- Crosspiece of a screw lift: it takes the lead nut's push and passes it to two guide rods.
- Datum: the 8 mm lead screw's axis and the top of the shelf, on which the yoke rests when down.
- Push: 300 N upward, stroke 38 mm.
- Nut, under the yoke: flange 22 mm across, 13.5 long overall, M3 threads 8 mm each side. It must float 1 mm every way.
- Rods: 10 mm, ends threaded M4, 28 mm each side, standing on the yoke.
- Upper stop: bushes round the rods, 16 mm across, lower ends at 56 mm.
- Motor nuts on the shelf leave 39 mm free from front to back.
- Two light barriers at the left, beams 5 and 50.5 mm high. Their 3.1 mm slots lie 16 mm in front of the axis and reach from 72 to 79.9 mm out. Each beam must break 1 mm before its stop.
- Yearly need: 1,500.

Between the rods the yoke is a short beam: 150 N x 28 mm = 4,200 N mm at the middle, just where the screw's hole weakens it. A flat 2 mm strip would see 4,200 / (23.4 x 2² / 6) = 269 MPa, and DC01 can yield from 140. So the sheet is folded into a channel, 34 mm wide, whose legs carry the bending.

The legs also set the stroke. At 18 mm high they put the top face 38 mm below the bushes, and they keep the nut 2.5 mm off the shelf. The length of 80 mm covers the bushes' whole end faces.

A slot 6 mm wide takes 4 mm shoulder screws, which gives the nut its 1 mm of float; the screw has a 10.6 mm hole.

The front leg runs on to the left as a flag, so the barriers need no extra piece. It is 9.5 mm high: 38 + 9.5 - 2 = 45.5 mm, the distance between the beams. The yoke is laser-cut, folded, tumbled and zinc plated.

The model, in build123d:

```python
"""Yoke. Its origin is on the lead screw's axis in the yoke's top face, 18 mm above the shelf when the yoke is down; the front is toward -Y."""

import math
from build123d import *

STRIP, SKIN, SHEET, PLATE = 0.5, 1, 1.5, 2
GAP = 0.3
CLEARANCE = {2: 2.4, 2.9: 3.4, 3: 3.4, 4: 4.5}
CLINCH = {3: (4.2, 6.3, 1.5), 4: (5.4, 7.9, 2)}  # self-clinching nuts: shank, body, height
ADJUST = 2
WIDTH = 178
DEPTH = 327
FLOOR_Z = 15
TOP_Z = 310
FLANGE = 18
SIDE_SCREW_END, LOW_SCREW_Z = 52, 25
FOOT_X = 58
FOOT_YS = (13, 295)
FOOT_WEB = 5
REAR_Y = DEPTH - SKIN - SHEET
BROW_DEPTH = 38
FACE_Y, FACE_Z, FACE_R = -43, 212, 300  # crest and radius of the bowed face
BEZEL_BOSSES = [(79.5, 305, 13), (70, 100, 18)]  # x, z and depth of the hole
KNOB_Z = 243
TILT = 8
BOARD_T = 1.6
KEYS_DOWN = 13
PANEL_SCREWS = [(x, y) for x in (-64, 64) for y in (-8, 45)]
KEYS_SCREWS = [(-18, -11), (18, -11)]
AXIS_Y = 60
FRAME_X = 85
TIE_Y = 40
SHELF_Z = 63
DECK_Z = 140
BRIDGE_Z = 287
BRIDGE_BACK = 52
WALL_Y = -12
INSIDE_X, FLANGE_HOLE = FRAME_X - PLATE, 11
STROKE = 38
SCREW_D = 8
LIFT_MOTOR, MOTOR_FLANGE = (56.4, 41, 38.1, 47.14, 5.1, 5), 5  # NEMA 23: square, length, pilot, and spacing, size and depth of the holes
YOKE_Z = SHELF_Z + FLANGE
YOKE_L = 80
YOKE_W = 34
NUT_PCD = 16
NUT_FLOAT = 1
NUT_BOLT = (4, 2.5, 3, 4, 7, 3)  # shoulder screws: size and length of shoulder, thread and head
ROD_X = 28
ROD_L = 60
BUSH_PCD = 23
TABLE_T = 7
TABLE_Z = YOKE_Z + ROD_L + TABLE_T
EYE_FOOT = 3.1
EYE_HOLES = 19
LIFT_FLAG, LIFT_FLAG_CLEAR = (-14, -4.5), 5
LIFT_EYE_ZS = (YOKE_Z + LIFT_FLAG[0] + 1, YOKE_Z + STROKE + LIFT_FLAG[1] - 1)  # each beam breaks 1 before its stop
TRAVEL = 170
RAIL_X = 66.5
RAIL_HOLES = (-20, 120, 200)
BLOCK_Y = 14
GUIDE_H = 10
TRAY_YS = (-28, 225)
TRAY_T = 8
TRAY_NEST = 4
TRAY_Z = DECK_Z + GUIDE_H + TRAY_T
DRAWER_MOTOR = (35.2, 34, 22, 26, 3, 4.5)  # NEMA 14
PINION_X = 36
PINION_Y = 11
MODULE = 1
TEETH = 20
RACK_HOLES = (4, 115, 150)
PITCH_R = MODULE * TEETH / 2
BRACKET_X = 38
FLAG_X = -42.5
FLAG_YS = (190, 210)
DRAWER_EYE_YS = (FLAG_YS[0] - TRAVEL + 1, FLAG_YS[1] - 0.5)  # the beams break 1 and 0.5 before the stops
LEAF_T = 0.8
LEAF_X = -57
PAN_Z = TRAY_Z - TRAY_NEST
PLATEN_T = 15.5
PLATEN_Z = 210
SET_Y = 14
CUTOUT_Y, CUTOUT_HOLES, EARTH_SCREW = -12, 24, (19, SET_Y)
POST_X = 44
POST_Y = 30
POST_L = 10
SHIELD_Z = PLATEN_Z + PLATEN_T + POST_L + STRIP
CARRIER_T = 6
CARRIER_Z = SHIELD_Z + POST_L
SWITCH_Y = 106
SWITCH_T = 6.4
SWITCH_DOWN = 8.5
INLET = (-45, 58)
EARTH_SPOTS = [(-28, 85), (-8, 85)]
SUPPLY = (-30, 150)
CONTROL = (0, 250)
FAN = (43, 172)
FAN_HOLES = 50
NEUTRAL = (52, 52)
NEUTRAL_HOLES = 28
INLET_FLANGE = 3
CONTROL_W = 130
CONTROL_H = 80
STANDOFF_L = 8
CONTROL_HOLES = [(s * (CONTROL_W / 2 - 5), t * (CONTROL_H / 2 - 5)) for s in (-1, 1) for t in (-1, 1)]
BASE_STUD = (-15, 280)
LUG_T = 0.8
WASHER_T = 0.5
CLIP_T = 2
SIDES = (-1, 1)
FOUR = [(s, t) for s in SIDES for t in SIDES]
DOWN, FRONT, BACK = Rot(180, 0, 0), Rot(90, 0, 0), Rot(-90, 0, 0)
SIDE = {s: Rot(0, 90 * s, 0) for s in SIDES}


def face_y(z):
    return FACE_Y + FACE_R - math.sqrt(FACE_R**2 - (z - FACE_Z) ** 2)


def on_axis(z, x=0, y=0):
    return Pos(x, AXIS_Y + y, z)


def on_rear(spot, x=0, z=0, inward=0):
    return Pos(spot[0] + x, REAR_Y - inward, spot[1] + z)


SHELF_AT, YOKE_AT, DECK_AT, TABLE_AT, TRAY_AT, BRIDGE_AT = (on_axis(z) for z in (SHELF_Z, YOKE_Z, DECK_Z, TABLE_Z, TRAY_Z, BRIDGE_Z))
PAN_AT, PLATEN_AT, SHIELD_AT, CARRIER_AT = (on_axis(z) for z in (PAN_Z, PLATEN_Z, SHIELD_Z, CARRIER_Z))
BRACKET_AT, GUARD_AT = Pos(0, TRAY_YS[0] - PLATE, TRAY_Z), Pos(0, WALL_Y + TRAVEL, TRAY_Z)
PANEL_AT = Pos(0, face_y(KNOB_Z), KNOB_Z) * Rot(90 - TILT, 0, 0)
KEYS_AT = PANEL_AT * Pos(0, 0, -KEYS_DOWN - BOARD_T)
CONTROL_AT = on_rear(CONTROL, inward=STANDOFF_L - SHEET) * FRONT
SWITCH_AT = Pos(INSIDE_X - SWITCH_T / 2, SWITCH_Y, CARRIER_Z - SWITCH_DOWN)
DRAWER_EYES = [Pos(FLAG_X, y, DECK_Z - PLATE - EYE_FOOT) for y in DRAWER_EYE_YS]
LIFT_EYES = [on_axis(z, -INSIDE_X, (PLATE - YOKE_W) / 2) * SIDE[1] * Rot(0, 0, 90) for z in LIFT_EYE_ZS]
BLOCKS = [Pos(s * RAIL_X, BLOCK_Y, DECK_Z) for s in SIDES]
CLIPS = [*(on_axis(BRIDGE_Z - FLANGE_HOLE, x, BRIDGE_BACK) * BACK for x in (-25, 40)), Pos(-56, 10, BRIDGE_Z), Pos(-30, 170, DECK_Z - PLATE) * DOWN]
EARTHS = [*(on_rear(spot) * FRONT * Rot(0, 0, -90 * s) for spot, s in zip(EARTH_SPOTS, SIDES)), Pos(*BASE_STUD, FLOOR_Z + PLATE), PLATEN_AT * Pos(*EARTH_SCREW, PLATEN_T) * Rot(0, 0, 90)]
SCREWS = {
    "Foot screw": ("ISO7045", 4, 10, [Pos(s * FOOT_X, y, FLOOR_Z - FOOT_WEB) * DOWN for s in SIDES for y in FOOT_YS]),
    "Upright screw": ("ISO7380", 4, 8, [on_axis(FLOOR_Z, s * (FRAME_X - FLANGE_HOLE), t * TIE_Y) * DOWN for s, t in FOUR]),
    "Shelf screw": ("ISO7380", 4, 6, [on_axis(SHELF_Z - FLANGE_HOLE, s * FRAME_X, t * 22) * SIDE[s] for s, t in FOUR]),
    "Deck screw": ("ISO7380", 4, 6, [on_axis(DECK_Z - PLATE + FLANGE_HOLE, s * FRAME_X, t * TIE_Y) * SIDE[s] for s, t in FOUR]),
    "Bridge screw": ("ISO7380", 4, 6, [on_axis(BRIDGE_Z - FLANGE_HOLE, s * FRAME_X, t * TIE_Y) * SIDE[s] for s, t in FOUR]),
    "Wall screw": ("ISO7380", 4, 6, [Pos(s * 68, WALL_Y, z - FLANGE_HOLE) * FRONT for s in SIDES for z in (DECK_Z, BRIDGE_Z)]),
    "Lift motor screw": ("ISO4762", 4, 10, [on_axis(SHELF_Z - PLATE - MOTOR_FLANGE, s * LIFT_MOTOR[3] / 2, t * LIFT_MOTOR[3] / 2) * DOWN for s, t in FOUR]),
    "Rod screw": ("ISO4762", 4, 10, [on_axis(YOKE_Z - PLATE, s * ROD_X) * DOWN for s in SIDES]),
    "Table screw": ("ISO10642", 4, 16, [on_axis(TABLE_Z, s * ROD_X) for s in SIDES]),
    "Bush screw": ("ISO7380", 3, 6, [on_axis(DECK_Z, s * ROD_X, t * BUSH_PCD / 2) for s, t in FOUR]),
    "Barrier screw": ("ISO7380", 3, 10, [eye * Pos(t * EYE_HOLES / 2, 0, EYE_FOOT + PLATE) for eye in DRAWER_EYES for t in SIDES]
                      + [eye * Pos(t * EYE_HOLES / 2, 0, -PLATE) * DOWN for eye in LIFT_EYES for t in SIDES]),
    "Drawer motor screw": ("ISO7380", 3, 16, [Pos(PINION_X + s * DRAWER_MOTOR[3] / 2, PINION_Y + t * DRAWER_MOTOR[3] / 2, DECK_Z) for s, t in FOUR]),
    "Block screw": ("ISO7380", 3, 5, [block * Pos(s * 7.5, t * 8, -PLATE) * DOWN for block in BLOCKS for s, t in FOUR]),
    "Rail screw": ("ISO4762", 3, 8, [Pos(s * RAIL_X, y, TRAY_Z - TRAY_T - 3) * DOWN for s in SIDES for y in RAIL_HOLES]),
    "Rack screw": ("ISO7380", 3, 12, [Pos(PINION_X + PITCH_R + 4.6, y, TRAY_Z) for y in RACK_HOLES]),
    "Tab screw": ("ISO7380", 3, 6, [Pos(LEAF_X - 2, y, TRAY_Z + LEAF_T) for y in (FLAG_YS[0] + 4, FLAG_YS[1] - 4)]),
    "Bracket screw": ("ISO7380", 4, 8, [BRACKET_AT * Pos(s * BRACKET_X, FLANGE_HOLE, PLATE) for s in SIDES]),
    "Guard screw": ("ISO7380", 4, 8, [GUARD_AT * Pos(s * BRACKET_X, FLANGE_HOLE, SKIN) for s in SIDES]),
    "Door screw": ("TAPPING", 2.9, 9.5, [BRACKET_AT * Pos(s * 50, PLATE, z) * BACK * Rot(0, 0, 90) for s in SIDES for z in (14, 38)]),
    "Platen screw": ("ISO4762", 4, 35, [on_axis(CARRIER_Z + CARRIER_T, s * POST_X, t * POST_Y) for s, t in FOUR]),
    "Cut-out screw": ("ISO7045", 3, 6, [on_axis(PLATEN_Z + PLATEN_T + STRIP, s * CUTOUT_HOLES / 2, CUTOUT_Y) for s in SIDES]),
    "Earth screw": ("ISO7045", 4, 8, [EARTHS[-1] * Pos(0, 0, WASHER_T + LUG_T)]),
    "Switch screw": ("ISO7045", 2, 12, [SWITCH_AT * Pos(SWITCH_T / 2 + PLATE, t * 4.75, 0) * SIDE[1] for t in SIDES]),
    "Bezel screw": ("TAPPING", 2.9, 9.5, [Pos(s * x, WALL_Y + SHEET, z) * BACK for s in SIDES for x, z, _ in BEZEL_BOSSES]),
    "Panel screw": ("TAPPING", 2.9, 9.5, [KEYS_AT * Pos(x, y) * DOWN for x, y in PANEL_SCREWS + KEYS_SCREWS]),
    "Brow screw": ("TAPPING", 2.9, 9.5, [Pos(s * 45, BROW_DEPTH / 2, TOP_Z - SKIN) * DOWN for s in SIDES]),
    "Rear screw": ("ISO7380", 4, 6, [Pos(s * 50, REAR_Y + SHEET, LOW_SCREW_Z) * BACK for s in SIDES]),
    "Inlet screw": ("ISO7045", 3, 10, [on_rear(INLET, s * 18, inward=-SHEET - INLET_FLANGE) * BACK for s in SIDES]),
    "Fan screw": ("ISO7045", 3, 10, [on_rear(FAN, s * FAN_HOLES / 2, t * FAN_HOLES / 2, -SHEET) * BACK for s, t in FOUR]),
    "Terminal screw": ("ISO7045", 3, 10, [on_rear(NEUTRAL, s * NEUTRAL_HOLES / 2, inward=-SHEET) * BACK for s in SIDES]),
    "Supply screw": ("ISO7045", 3, 5, [on_rear(SUPPLY, z=t * 27.5, inward=-SHEET) * BACK for t in SIDES]),
    "Clip screw": ("ISO7380", 4, 8, [clip * Pos(0, 0, CLIP_T) for clip in CLIPS]),
    "Board screw": ("ISO7045", 3, 6, [CONTROL_AT * Pos(x, y, BOARD_T) for x, y in CONTROL_HOLES]),
    "Side screw": ("ISO7045", 4, 8, [Pos(s * WIDTH / 2, y, LOW_SCREW_Z) * SIDE[s] for s in SIDES for y in (SIDE_SCREW_END, DEPTH - SIDE_SCREW_END)]),
    "Flange screw": ("ISO7045", 3, 6, [Pos(s * 80, DEPTH, z) * BACK for s in SIDES for z in (60, 250)]),
    "Cover screw": ("ISO7045", 3, 6, [Pos(s * 50, DEPTH, TOP_Z - 9) * BACK for s in SIDES]),
}


def screws_in(at, name):
    """The places of these screws, seen from a piece that stands at `at`."""
    return [at.inverse() * place for place in SCREWS[name][3]]


def holes(at, clear=(), tapped=(), clinched=(), slotted=()):
    """Clearance holes, tapped holes, holes for clinch nuts and slots for the named screws, in the piece being built."""
    for name in (*clear, *tapped, *clinched):
        _, d, length, _ = SCREWS[name]
        with Locations(*screws_in(at, name)):
            Hole((d if name in tapped else CLINCH[d][0] if name in clinched else CLEARANCE[d]) / 2, length + 4)
    for name in slotted:
        _, d, length, _ = SCREWS[name]
        with Locations(*screws_in(at, name)):
            Box(ADJUST, CLEARANCE[d], 2 * length, mode=Mode.SUBTRACT)
            with GridLocations(ADJUST, 0, 2, 1):
                Hole(CLEARANCE[d] / 2, length)


def block(xs, ys, zs, mode=Mode.ADD):
    """A box between two limits on each axis, in the piece being built."""
    with Locations((min(xs), min(ys), min(zs))):
        Box(*(abs(b - a) for a, b in (xs, ys, zs)), align=Align.MIN, mode=mode)


def folded(plane, points, thick, start, end, radius=None):
    """Bent sheet: points follow one face in the plane, the metal lies to their left, and it runs from start to end along the plane's normal."""
    path, radius = [Vector(point) for point in points], radius or thick
    ways = [(b - a).normalized() for a, b in zip(path, path[1:])]
    left = lambda way, far: Vector(-way.Y, way.X) * far
    with BuildPart() as strip:
        with BuildSketch(plane.offset(start)):
            with BuildLine():
                for skin in (0, thick):
                    last = path[0] + left(ways[0], skin)
                    for corner, a, b in zip(path[1:], ways, ways[1:]):
                        setback = (radius + thick * (a.cross(b).Z > 0)) * math.tan(math.radians(a.get_angle(b) / 2))
                        leg = Line(last, corner - a * setback + left(a, skin))
                        last = TangentArc(leg @ 1, corner + b * setback + left(b, skin), tangent=a) @ 1
                    Line(last, path[-1] + left(ways[-1], skin))
                for k in (0, -1):
                    Line(path[k], path[k] + left(ways[k], thick))
            make_face()
        extrude(amount=end - start, dir=plane.z_dir)
    return strip.part


ALONG_X = Plane.YZ

half = YOKE_W / 2
with BuildPart() as yoke:
    add(folded(ALONG_X, [(half, -FLANGE), (half, 0), (-half, 0), (-half, -FLANGE)], PLATE, -YOKE_L / 2, YOKE_L / 2))
    block((LIFT_FLAG_CLEAR - INSIDE_X, -YOKE_L / 2), (-half, PLATE - half), LIFT_FLAG)  # flag for the light barriers
    with BuildSketch():  # the nut floats on two shoulder screws, and so finds the lead screw's axis
        Circle(SCREW_D / 2 + NUT_FLOAT + GAP)
        SlotCenterToCenter(NUT_PCD, NUT_BOLT[0] + 2 * NUT_FLOAT)
    extrude(amount=-PLATE, mode=Mode.SUBTRACT)
    holes(YOKE_AT, ["Rod screw"])

result = yoke.part
```
